A lifting mast hangs in a small tower on a gantry's carriage. On the left side an upright meets a bar that runs back from its foot, and this joint must stay square.

Datum: the upright's front bottom corner, on the outer side. The upright is 45 mm deep and 270 mm high, with a T-slot for M8 nuts 22.5 mm behind its front. The bar is 45 mm high and runs back 450 mm from the upright, with the same slot 22.5 mm up. Both outer sides are flush.

Two cable chains end here as well. Their 4 mm lugs each need an M8 screw into the bar's slot, 67.5 and 189 mm back, 22.5 mm up.

When the gantry stops hard, the mast tips the tower fore and aft; allow 250 N m on this side. 20 a year.

Both profiles are flush, so one flat plate across them holds the angle. It is laser cut from 6 mm 6061-T6 and needs no bending or machining.

Five 9 mm holes follow the upright's slot from 67.5 to 247.5 mm up. Over that 180 mm, 250 N m comes to 1.4 kN at the end screws if they alone carry it. Four more hold the bar, between 112.5 and 292.5 mm back. The grid place at 202.5 mm stays empty, because a 14 mm screw head there would meet the second chain's, 13.5 mm away.

The plate is 315 mm long and 270 mm high. Its free corner is cut off at 45 degrees, from 90 mm wide at the top to 45 mm high at the rear, so the metal follows the line between the two rows of screws.

The model, in CadQuery:

```python
"""Tower cheek. From the datum x runs back and y up; z = 0 is the outer face, and z = 6 lies on the profiles."""

import cadquery as cq

GRID = 45
HALF = GRID / 2
CLEAR = {4: 4.5, 5: 5.5, 6: 6.6, 8: 9}  # clearance holes
GRIP = 6  # plates, gussets, panels and lugs under an M8 x 16
MAST_Y = 1400
MODULE = 1.5
PINION_TEETH = 30
PINION_R = MODULE * PINION_TEETH / 2
RACK_LINE = 9
PINION_Y = MAST_Y - GRID - RACK_LINE - PINION_R
TOWER_Y = PINION_Y - GRID  # rear face of the tower


def cells(*rows):
    """Hole centres on the grid: each row lists its columns."""
    return [(HALF + GRID * i, HALF + GRID * j) for j, row in enumerate(rows) for i in row]


outline = [(0, 0), (315, 0), (315, 45), (90, 270), (0, 270)]
holes = cells((1, 2, 3, 5, 6), (0,), (0,), (0,), (0,), (0,)) + [(MAST_Y + HALF - TOWER_Y + GRID, HALF)]

result = (
    cq.Workplane("XY")
    .polyline(outline)
    .close()
    .pushPoints(holes)
    .circle(CLEAR[8] / 2)
    .extrude(GRIP)
)
```
